This adapter connects a prosthetic knee to the socket above it. Heights are from the knee's flat platform, which is 61 mm across.

Above, it enters bought receivers. They want a four-sided male pyramid, 16.5 mm across its top, with faces nominally at 15°, over a dome of 25 mm radius that peaks 11.7 mm up. The pyramid's top is at 21.6 mm.

Below, an M10 bolt comes up through a 14.2 mm hole and its tip reaches 4.8 mm. The platform has a recess there, 18.2 mm across and 3 mm deep. The fitter must be able to turn the adapter and slide it 2 mm each way before tightening the bolt to 18 to 30 N·m. After that it must not creep.

Walking tips it forward with about 77 N·m, cyclic. Expect sweat. We build 1,500 knees a year with one in each.

Receiver screws dent soft metal and sweat corrodes plain steel, so I use stainless 420, quenched and then tempered tough. Everything but the four faces and a set-screw hole is round, so it is turned, and the faces are milled afterwards.

The flange is 44 mm across. Tipping about its edge, 77 N·m pulls on the bolt with 77 / 0.022 = 3.5 kN. The bolt's preload at 18 N·m is about 9 kN, so the adapter does not tip over its edge.

A 14 mm spigot, 2.8 mm long, drops into the recess and lengthens the thread to 7.6 mm of engagement. It has 2.1 mm of room all round for the slide. The drilled hole ends inside the dome, so the 12 mm neck above it stays solid, with a 1.5 mm root radius.

An M5 set screw, 13.5 mm from the centre, bears on the platform against creep. The faces are cut at 14°, a degree under nominal, so the part must be tried in bought receivers first.

The part in CadQuery (millimetres):

```python
"""Pyramid."""

import math
import cadquery as cq


def polar(length, angle):
    return cq.Vector(length * math.cos(math.radians(angle)), length * math.sin(math.radians(angle)))


def tan(angle):
    return math.tan(math.radians(angle))


def heading(v):
    return math.degrees(math.atan2(v.y, v.x))


PLATFORM_TOP = 15.5
BOLT_SEAT = 9.3
BOLT_D = 10
BOLT_CORE = 8.5
BOLT_LENGTH = 14
BOLT_WASHER_T = 3
FLANGE_D, FLANGE_T, SPIGOT_D, SPIGOT_LENGTH = 44, 3.5, 14, 2.8
DOME_R, DOME_TOP = 25, 11.7
PYRAMID_TOP, PYRAMID_FLATS, PYRAMID_CORNERS, PYRAMID_TOP_D, PYRAMID_BEVEL = 21.6, 16.5, 19.8, 16, 2.4
PYRAMID_ANGLE = 14  # 15 on the standard pyramid
PYRAMID_NECK_D, PYRAMID_NECK_Z, PYRAMID_NECK_R = 12, 12.3, 1.5
GRUB_D, GRUB_RADIUS = 5, 13.5


def outline(*corners):
    """A closed XZ profile of arcs and their common tangents, anticlockwise, from a point. A corner is (centre, radius): negative for a hollow, 0 for a point."""
    corners = [(cq.Vector(c), r) for c, r in corners]
    runs = []
    for (p, r), (q, s) in zip(corners, corners[1:] + corners[:1]):
        out = polar(1, heading(q - p) - math.degrees(math.acos((r - s) / (q - p).Length)))
        runs.append((p + out * r, q + out * s))
    start = runs[0][0]
    profile = cq.Workplane("XZ").moveTo(start.x, start.y)
    for (_, b), (c, _), (_, r) in zip(runs, runs[1:], corners[1:]):
        profile = profile.lineTo(b.x, b.y)
        if r:
            profile = profile.tangentArcPoint((c.x, c.y), relative=False)
    return profile.close()


def drilled(d, depth, point=140):
    """The room that a drill leaves: full diameter down to depth, then its point."""
    return (
        cq.Workplane("XZ")
        .polyline([(0, 0), (0, -depth - d / 2 / tan(point / 2)), (d / 2, -depth), (d / 2, 0)])
        .close()
        .revolve(360, (0, 0, 0), (0, 1, 0))
    )


PYRAMID_FLARE = 35  # of the turned cone between neck and faces


def pyramid_section():
    """Turned outline of the pyramid adapter, (radius, height above the platform)."""
    centre = cq.Vector(0, DOME_TOP - DOME_R)
    groove = cq.Vector(PYRAMID_NECK_D / 2 + PYRAMID_NECK_R, PYRAMID_NECK_Z)
    corner = PYRAMID_CORNERS / 2
    edge = cq.Vector(math.sqrt(DOME_R**2 - (FLANGE_T + 0.5 - centre.y) ** 2), FLANGE_T + 0.5)
    crest = groove + polar(PYRAMID_NECK_R, 180 - PYRAMID_FLARE)
    crest = crest + cq.Vector(corner - crest.x, (corner - crest.x) / tan(PYRAMID_FLARE))
    return outline(
        ((0, -SPIGOT_LENGTH), 0),
        ((SPIGOT_D / 2 - 0.5, -SPIGOT_LENGTH), 0),
        ((SPIGOT_D / 2, 0.5 - SPIGOT_LENGTH), 0),
        ((SPIGOT_D / 2, 0), 0),
        ((FLANGE_D / 2 - 0.3, 0), 0),
        ((FLANGE_D / 2, 0.3), 0),
        ((FLANGE_D / 2 - 1.5, FLANGE_T - 1.5), 1.5),
        (edge + cq.Vector(1, -0.5), 0),
        (centre, DOME_R),
        (groove, -PYRAMID_NECK_R),
        (crest, 0),
        ((corner, PYRAMID_TOP - PYRAMID_BEVEL), 0),
        ((PYRAMID_TOP_D / 2, PYRAMID_TOP), 0),
        ((0, PYRAMID_TOP), 0),
    )


BOLT_TIP = BOLT_SEAT - BOLT_WASHER_T + BOLT_LENGTH - PLATFORM_TOP  # above the platform
PYRAMID_TAP_DEPTH = SPIGOT_LENGTH + BOLT_TIP + 2.3
PYRAMID_DRILL_DEPTH = PYRAMID_TAP_DEPTH + 2.3  # it ends in the dome, and leaves the neck solid
PYRAMID_FOOT = PYRAMID_NECK_Z + 0.5  # lower edge of the four faces

pyramid = pyramid_section().revolve(360, (0, 0, 0), (0, 1, 0))

low = PYRAMID_FLATS / 2 - (PYRAMID_TOP - PYRAMID_FOOT) * tan(PYRAMID_ANGLE)
flat = (
    cq.Workplane("XZ")
    .polyline([(low, PYRAMID_FOOT), (15, PYRAMID_FOOT), (15, PYRAMID_TOP), (PYRAMID_FLATS / 2, PYRAMID_TOP)])
    .close()
    .extrude(15, both=True)
)
for angle in (0, 90, 180, 270):
    pyramid = pyramid.cut(flat.rotate((0, 0, 0), (0, 0, 1), angle))

tap = cq.Workplane("XY", origin=(0, 0, -SPIGOT_LENGTH)).circle(BOLT_D / 2).extrude(PYRAMID_TAP_DEPTH)
drill = (
    drilled(BOLT_CORE, PYRAMID_DRILL_DEPTH)
    .rotate((0, 0, 0), (1, 0, 0), 180)
    .translate((0, 0, -SPIGOT_LENGTH))
)
grub = cq.Workplane("XY").center(0, GRUB_RADIUS).circle(GRUB_D / 2).extrude(DOME_TOP)

result = pyramid.cut(tap).cut(drill).cut(grub)
```
